Needed 50,000 times a year, this bar carries a paddle on each side of a micro helicopter's rotor head and turns about its own length by 12° each way. From the mast's axis outward it passes a 1.05 mm bore in the yoke up to 3.4 mm, then a boss of the control frame from 3.45 to 6.45 mm, which a set screw at 4.95 mm has to fix to the bar. Each paddle starts at 21.5 mm, ends at 38.5 mm and grips the bar for 8 mm in a bore with a flat. Both paddles and the frame must lie in one plane, and a finger may press 1 N on a paddle's end.

The yoke's bore calls for a 1 mm bar. A 1 N push on a paddle's end bends it with about 34 N mm at the set screw's flat. If the boss gave no help, that would be 34/0.068 = 500 MPa. Soft stainless steel would stay bent, so I use 301 spring wire, straightened and cut to 59 mm.

The angle between paddles and frame has to come from the bar itself. It gets four flats, each 0.3 mm from the axis: one 8 mm long at each end for the paddles, and one 1.6 mm long under each set screw. All are ground in one set-up, so they lie in one plane.

The inner ends of the outer flats are shoulders at 21.5 mm that set how far each paddle goes on. The 0.1 mm chamfers help the bar through the yoke's bore.

The part in CadQuery (millimetres):

```python
"""Flybar. Lies along Z, its flats toward +Y."""

import cadquery as cq

CLOSE = 0.05
YOKE_WAIST = 6.8
FLYBAR_D = 1
FLYBAR_SPAN = 77
FLYBAR_FLAT, FLYBAR_GRIP, FLYBAR_NOTCH, FLYBAR_CHAMFER = 0.3, 8, 1.6, 0.1  # flats in one plane set the pitch of paddles and frame, and their shoulders the places
CAGE_INSIDE = (3.75, YOKE_WAIST / 2 + CLOSE)
CAGE_BOSS_D = 3
CAGE_SCREW_Y = CAGE_INSIDE[1] + CAGE_BOSS_D / 2
PADDLE_SPAN = 17
FLYBAR_LENGTH = FLYBAR_SPAN - 2 * (PADDLE_SPAN - FLYBAR_GRIP)

end = FLYBAR_LENGTH / 2
depth = FLYBAR_D - FLYBAR_FLAT
middle = (FLYBAR_D + FLYBAR_FLAT) / 2

bar = cq.Workplane("XY").cylinder(FLYBAR_LENGTH, FLYBAR_D / 2).edges("%CIRCLE").chamfer(FLYBAR_CHAMFER)
grips = (
    cq.Workplane("YZ")
    .pushPoints([(middle, way * (end - FLYBAR_GRIP / 2)) for way in (1, -1)])
    .rect(depth, FLYBAR_GRIP)
    .extrude(FLYBAR_D, both=True)
)
notches = (
    cq.Workplane("YZ")
    .pushPoints([(middle, way * CAGE_SCREW_Y) for way in (1, -1)])
    .rect(depth, FLYBAR_NOTCH)
    .extrude(FLYBAR_D, both=True)
)

result = bar.cut(grips).cut(notches)
```
